An 18 mm stainless post slides upright through an aluminium holder and carries a waterjet head in garnet slurry. This bush guides it; 300 a year. Datum: the holder's underside, z = 0, on the post's axis. The holder's bore is 22.5 mm and 42 mm high. The post moves from 18 mm below its middle setting to 48 above. In the middle setting its rack starts at z -25.5, and it must never be exposed below. The pinion, 14.1 mm over its teeth, has its axis at z 31, 13.7 mm from the post's. Opposite, a fixed key 4 mm wide reaches from z 14 to 42; it runs in a keyway 2 mm deep in the post, which starts at z -34 in the middle setting. At 90° to both, on the left as one looks from the post to the pinion, a 4.8 mm lock pad enters at z 8 and oil through a 3 mm hole at z 19. The jet pushes up with 54 N, 60 mm off the axis. There is free room below the holder.

Aluminium would wear quickly against a post in garnet, so the guide is tin bronze, turned from cast tube. The seat is 22.46 mm, which leaves a thin gap for retaining compound in the holder's bore, and the reamed bore is cut in the same chucking.

At its lowest the rack reaches z -43.5, and the post's keyway z -52. I carry the bush on below the holder as a 24 mm skirt to z -53, so both stay covered. The skirt's last 4 mm taper to a lip 0.5 mm thick that scrapes the post as it rises. The lip can't clean the keyway: a skirt to z -44 would cover the teeth, but at the lowest setting it would leave the keyway's last 8 mm open, and slurry could get up it to the key. The 42 mm seat alone can take the jet's tilting moment, 54 N × 60 mm = 3.2 N m, which is only about 80 N at either end.

A 16 mm high window lets the pinion reach the rack, and a 4 mm slot, open at the top, passes the key. The pad gets a 5.5 mm hole. Oil enters through a 4 mm hole into an inside groove that leads it round to rack and key.

The model, in CadQuery:

```python
"""Post bush. Here z = 0 lies 87 mm below the holder's underside; the pinion is toward +X."""

import cadquery as cq

COARSE = 0.8
SHIFT = 0.3
BAR_Z = 117
POST_D = 18
POST_CREST = 8.3
HEIGHT_LOCK_Z = 95
KEYWAY_W = 4
GUIDE_KEY = (-10, 14)
FEED_BOSS_D = 22
FEED_TEETH = 15
FEED_ROOM_D = 15
FEED_R = COARSE * FEED_TEETH / 2
FEED_REACH = FEED_R + COARSE * (SHIFT - 1)  # from a rack's crest to its pinion's axis
HEIGHT_PINION_Z = 118
OILER_D = 3
TOOL_FOOT, TOOL_TOP = 87, HEIGHT_PINION_Z + FEED_BOSS_D / 2
BUSH_D, BUSH_SKIRT_D, BUSH_FOOT = 22.5, 24, 34  # the skirt covers the post's rack and keyway at every height
BUSH_WINDOW, BUSH_PAD_HOLE = FEED_ROOM_D + 1, 5.5
BUSH_WINDOW_X = POST_CREST + FEED_REACH - BUSH_WINDOW / 2
BUSH_KEYWAY = (BAR_Z - GUIDE_KEY[1] - 1, TOOL_TOP + 1)  # centres of its ends
SCRAPER_D, SCRAPER_L = 19, 4  # the skirt ends in a lip that scrapes the post
OIL_Z = 106
OIL_GROOVE_D = 19
SLIP = 0.04


def turned(*corners):
    """Half section of a turned piece, from (diameter, z) corners."""
    return cq.Workplane("XZ").polyline([(d / 2, z) for d, z in corners]).close()


def guide_keyway(plane, ends):
    """A closed keyway along the plane's x, for the key that guides and stops a slide."""
    return (
        cq.Workplane(plane)
        .center(sum(ends) / 2, 0)
        .slot2D(ends[1] - ends[0] + KEYWAY_W, KEYWAY_W)
    )


seat = BUSH_D - SLIP
body = turned(
    (POST_D, BUSH_FOOT),
    (SCRAPER_D, BUSH_FOOT),
    (BUSH_SKIRT_D, BUSH_FOOT + SCRAPER_L),
    (BUSH_SKIRT_D, TOOL_FOOT),
    (seat, TOOL_FOOT),
    (seat, TOOL_TOP - 0.5),
    (seat - 1, TOOL_TOP),
    (POST_D, TOOL_TOP),
).revolve(360, (0, 0, 0), (0, 1, 0))

# it leads the oil round to rack and key
oil_groove = (
    cq.Workplane("XY", origin=(0, 0, OIL_Z))
    .circle(OIL_GROOVE_D / 2)
    .extrude(OILER_D / 2, both=True)
)
window = cq.Workplane("XY", origin=(BUSH_WINDOW_X, 0, HEIGHT_PINION_Z)).box(
    BUSH_D - BUSH_WINDOW_X, 2 * BUSH_D, BUSH_WINDOW, centered=(False, True, True)
)
keyway = guide_keyway(
    cq.Plane(origin=(0, 0, 0), xDir=(0, 0, 1), normal=(-1, 0, 0)), BUSH_KEYWAY
).extrude(BUSH_D)
pad_hole = (
    cq.Workplane("ZX", origin=(0, 0, HEIGHT_LOCK_Z))
    .circle(BUSH_PAD_HOLE / 2)
    .extrude(BUSH_D)
)
oil_hole = (
    cq.Workplane("ZX", origin=(0, 0, OIL_Z))
    .circle((OILER_D + 1) / 2)
    .extrude(BUSH_D)
)

result = body.cut(oil_groove).cut(window).cut(keyway).cut(pad_hole).cut(oil_hole)
```
